This is the fixed half of a joint where a spraying drone's arm folds sideways. Measured from the pivot's plane (X outward) and the arm's axis (Y across), a 40 mm tube enters as far as X -12, with M4 threads every 90° at X -58 and -28; a vertical 6 mm pivot at Y -30 carries a leaf 40.5 mm high, and a vertical M3 bolt at X 2.5, Y 38 a clip 40.6 mm high. The leaf's 40 mm tube swings in from -Y to a 14° oblique face at X -1, its threaded strip fills the side beyond Y -14.5, and a sleeve closes over both halves with a 51 x 6 thread from X 14 and a cone, 47.0 mm across at X 53 and 44.2 at X 63. A rotor lifts 225 N at X 415, a 14 mm cable bundle passes through, and 12,000 are needed a year for outdoor use.

The lift stresses the part most where its nose leaves the block, at X 10: 225 x 0.405 = 91 N m. At 12,000 a year, a shape with two forks, ribs and a thread is moulded, in glass-filled nylon for stiffness.

The nose is a cradle, open beyond Y -7.5 so that the tube can swing in. Its wall is 3.5 mm under the thread. Plain bending gives about 28 MPa, but the tube also pushes the open wall outward, so the root has a radius of 2.5 mm and the thread roots 0.5 mm; a load test must confirm it.

The block is 49 mm high, which leaves cheeks of about 4 mm at the pivot and at the clip. Pockets core it out to ribs, to avoid thick sections. The socket is 46 mm outside and takes 57 mm of tube. It is moulded undersize and bored to 40.08 mm, because draft would leave the tube loose. The cable way is over 36 mm wide.

CAD program (CadQuery, mm):

```python
"""Hinge base."""

import math
import cadquery as cq

DRAFT, FINE_DRAFT = 1, 0.6
TUBE_D = 40
HINGE_SIDE = 30
SOCKET_D, SOCKET_X, SOCKET_END = 46, -69, -12
SOCKET_SCREWS = (-58, -28)
BLOCK_X, BLOCK_H, BLOCK_Y, FORK_H = (-3, 10), 24.5, 31, 20.2
LUG_X, LUG_R = -19, 9
MITRE_X, MITRE = -1, 14  # the oblique faces of both hinge halves
NOSE_CUT = 7.5
CONE_X = 53
NOSE_END = 63
CONE_R = 22.1
NOSE_FILLET = 2.5
THREAD_FILLET = 0.5
PITCH, ROOT, CREST, CREST_W, FLANK, FIRST_CREST, CRESTS = 6, 23.5, 25.3, 1.5, 30, 16.5, 6
PIVOT_D = 6
CLIP_AT = (2.5, 38)
CLIP_SINK = 1.8


def sin(angle):
    return math.sin(math.radians(angle))


def cos(angle):
    return math.cos(math.radians(angle))


def tan(angle):
    return math.tan(math.radians(angle))


def turned(points, plane="XY"):
    """A body of revolution about the plane's normal, from (radius, height) corners."""
    body = cq.Workplane("XZ").polyline(points).close().revolve(360, (0, 0, 0), (0, 1, 0))
    return cq.Workplane(obj=body.val().moved(cq.Location(cq.Plane.named(plane))))


def pin(d, start, end, plane="XY", draft=0):
    """A round boss or core of diameter d at start, narrowing by its draft toward end."""
    return turned([(0, start), (d / 2, start), (d / 2 - abs(end - start) * tan(draft), end), (0, end)], plane)


def outline(points):
    return cq.Wire.makePolygon([cq.Vector(*p) for p in points], close=True)


def oblong(u0, u1, v0, v1):
    return outline([(u0, v0), (u1, v0), (u1, v1), (u0, v1)])


def rounded(wire, radius, *corners):
    """The outline with the corners at these points filleted."""
    vertices = [cq.selectors.NearestToPointSelector((x, y, 0)).filter(wire.Vertices())[0] for x, y in corners]
    return wire.fillet2D(radius, vertices)


def side(y):
    return cq.Plane.named("XZ", (0, y, 0))


def level(z):
    return cq.Plane.named("XY", (0, 0, z))


def drafted(wire, amount, draft=DRAFT, plane=level(0)):
    """An outline extruded along the plane's normal, or against it, narrowing as it goes."""
    if amount > 0:
        body = cq.Solid.extrudeLinear(wire, [], cq.Vector(0, 0, amount), draft)
    else:
        tip = wire.offset2D(amount * tan(draft), "intersection")[0]
        body = cq.Solid.makeLoft([wire, tip.moved(cq.Location((0, 0, amount)))])
    return cq.Workplane(obj=body.moved(cq.Location(plane)))


def wound(section, r, z, start, angle, pitch=PITCH):
    """A section swept along a right-handed helix about Z, from the bearing start on through angle."""
    path = cq.Wire.makeHelix(pitch, pitch * angle / 360, r)
    place = cq.Location((0, 0, z + pitch * start / 360)) * cq.Location((0, 0, 0), (0, 0, 1), start)
    return cq.Solid.sweep(section, [], path, True, True).moved(place)


def crests(first, count, start, angle):
    """The hinge's outside thread, 51 x 6, along X."""
    foot, floor = ROOT - 0.3, ROOT - 0.03
    half = CREST_W / 2 + (CREST - floor) * tan(FLANK)
    flank = [(foot, half + THREAD_FILLET), (floor, half + THREAD_FILLET), (floor, half), (CREST, CREST_W / 2)]
    corners = flank + [(r, -z) for r, z in flank[::-1]]
    tooth = rounded(outline(corners[::-1]), THREAD_FILLET, (floor, half), (floor, -half))
    one = wound(tooth.moved(cq.Location(side(0))), foot, first, start, angle)
    along_x = cq.Location(cq.Plane.named("YZ"))
    return [one.moved(along_x * cq.Location((0, 0, PITCH * k))) for k in range(count)]


def mitre():
    return cq.Plane(origin=(MITRE_X, 0, 0), xDir=(0, 0, 1), normal=(cos(MITRE), -sin(MITRE), 0))


def fork_room():
    """What is left open for the leaf and the tube: the cradle, and the gap between the cheeks."""
    r, far = TUBE_D / 2 + 0.03, 70
    gap = (
        cq.Workplane("YZ", origin=(-30, 0, 0))
        .polyline([(0, r), (0, -r), (-far, -r - far * tan(FINE_DRAFT)), (-far, r + far * tan(FINE_DRAFT))])
        .close()
        .extrude(120)
    )
    return pin(2 * r, -30, 90, "YZ").union(gap).intersect(cq.Workplane(mitre()).rect(400, 400).extrude(400))


def fork_recess():
    """The fork's back wall is thinned beside the barrel."""
    return drafted(oblong(-10.4, 0, -FORK_H + 0.05, FORK_H - 0.05), -HINGE_SIDE - LUG_R + 14.5, FINE_DRAFT, side(-HINGE_SIDE - LUG_R))


def ear_room():
    return drafted(oblong(-8, 15, -FORK_H - 0.55, FORK_H + 0.55), 40, FINE_DRAFT, side(BLOCK_Y + 40))


SOCKET_BORE = TUBE_D + 0.08


def socket_room():
    """The inner arm's seat, and behind it the way for the motor leads."""
    r = SOCKET_BORE / 2
    return turned([(0, SOCKET_X), (r + 0.6, SOCKET_X), (r, SOCKET_X + 0.6), (r, SOCKET_END), (18.6, SOCKET_END), (18.3, BLOCK_X[1]), (0, BLOCK_X[1])], "YZ")


def make_hinge_base():
    """The fixed half."""
    back, front = BLOCK_X
    flank, ear_y = -HINGE_SIDE - LUG_R, CLIP_AT[1]
    barrel = pin(SOCKET_D, SOCKET_X - 5, front + 5, "YZ")

    heel, rim = front - 0.3, ROOT + NOSE_FILLET + 0.5
    nose = (
        turned([(0, front - 1), (rim, front - 1), (rim, heel), (ROOT, heel), (ROOT, CONE_X), (CONE_R, NOSE_END), (TUBE_D / 2 - 1, NOSE_END + 0.4), (0, NOSE_END + 0.4)], "YZ")
        .edges()
        .filter(lambda e: e.geomType() == "CIRCLE" and abs(e.radius() - ROOT) < 1e-4 and e.Center().x < front)
        .fillet(NOSE_FILLET)
        .intersect(cq.Workplane().box(4 * NOSE_END, 4 * rim, 2 * BLOCK_H))
    )
    for crest in crests(FIRST_CREST, CRESTS, -120, 240):
        nose = nose.union(cq.Workplane(obj=crest))
    nose = nose.intersect(cq.Workplane().box(400, 200, 200, centered=(True, False, True)).translate((0, -NOSE_CUT, 0)))

    top = ear_y + 6.5
    block = outline([(front, flank), (front, top), (back, top), (back, 0), (LUG_X, -9), (LUG_X, flank)])
    block = rounded(block, LUG_R, (front, flank))
    block = rounded(block, 3, (LUG_X, flank))
    block = rounded(block, 6, (front, top), (back, top))

    pockets = fork_recess()
    for z0, z1 in ((-20.5, -8), (-6, 6), (8, 20.5)):
        pockets = pockets.union(drafted(oblong(LUG_X + 2.6, -12.6, z0, z1), -20.5, plane=side(flank)))
    for z in (BLOCK_H, -BLOCK_H):
        web = outline([(LUG_X + 2.6, -16.5), (-12, -16.5), (-12, -12), (-6.5, -12), (-5, -5), (LUG_X + 2.6, -10.5)])
        pockets = pockets.union(drafted(web, -z * 0.45, plane=level(z)))
    pockets = pockets.cut(barrel)

    ear_pockets = cq.Workplane()
    for z0, z1 in ((-20.3, -8), (-6, 6), (8, 20.3)):
        ear_pockets = ear_pockets.add(drafted(oblong(back + 2.4, front - 2.4, z0, z1), BLOCK_Y - 5, FINE_DRAFT, side(BLOCK_Y)))
    ear_pockets = ear_pockets.combine().cut(pin(SOCKET_D - 2, back, front, "YZ"))

    part = (
        turned([(0, SOCKET_X), (SOCKET_D / 2 - 0.6, SOCKET_X), (SOCKET_D / 2, SOCKET_X + 0.6), (SOCKET_D / 2, front - 1), (0, front - 1)], "YZ")
        .union(drafted(block, BLOCK_H, FINE_DRAFT).union(drafted(block, -BLOCK_H, FINE_DRAFT)))
        .union(nose)
    )
    screws = [cq.Location((x, 0, 0), (1, 0, 0), a) for x in SOCKET_SCREWS for a in (0, 90, 180, 270)]
    for at in screws:
        part = part.union(cq.Workplane(obj=pin(9.6, 19, SOCKET_D / 2 + 0.3, draft=8).val().moved(at)))
    for at in screws:
        part = part.cut(cq.Workplane(obj=pin(4.5, 15, 25).val().moved(at)))
    for a in (0, 180):
        at = cq.Location((sum(SOCKET_SCREWS) / 2, 0, 0), (1, 0, 0), a)
        part = part.union(cq.Workplane(obj=pin(13, 19, SOCKET_D / 2 + 1.2, draft=8).val().moved(at)))

    part = part.cut(fork_room()).cut(ear_room()).cut(pockets).cut(ear_pockets).cut(socket_room())

    # the clip bolt's head is sunk, and its nut is held
    part = part.cut(pin(6.2, BLOCK_H, BLOCK_H - CLIP_SINK, draft=DRAFT).translate((*CLIP_AT, 0)))
    part = part.cut(cq.Workplane(origin=(*CLIP_AT, -BLOCK_H)).polygon(6, 5.7 / cos(30)).extrude(CLIP_SINK))
    for d, at in ((PIVOT_D + 0.2, (0, -HINGE_SIDE)), (3.2, CLIP_AT)):
        part = part.cut(cq.Workplane(origin=(*at, 0)).circle(d / 2).extrude(BLOCK_H, both=True))
    return part


result = make_hinge_base()
```
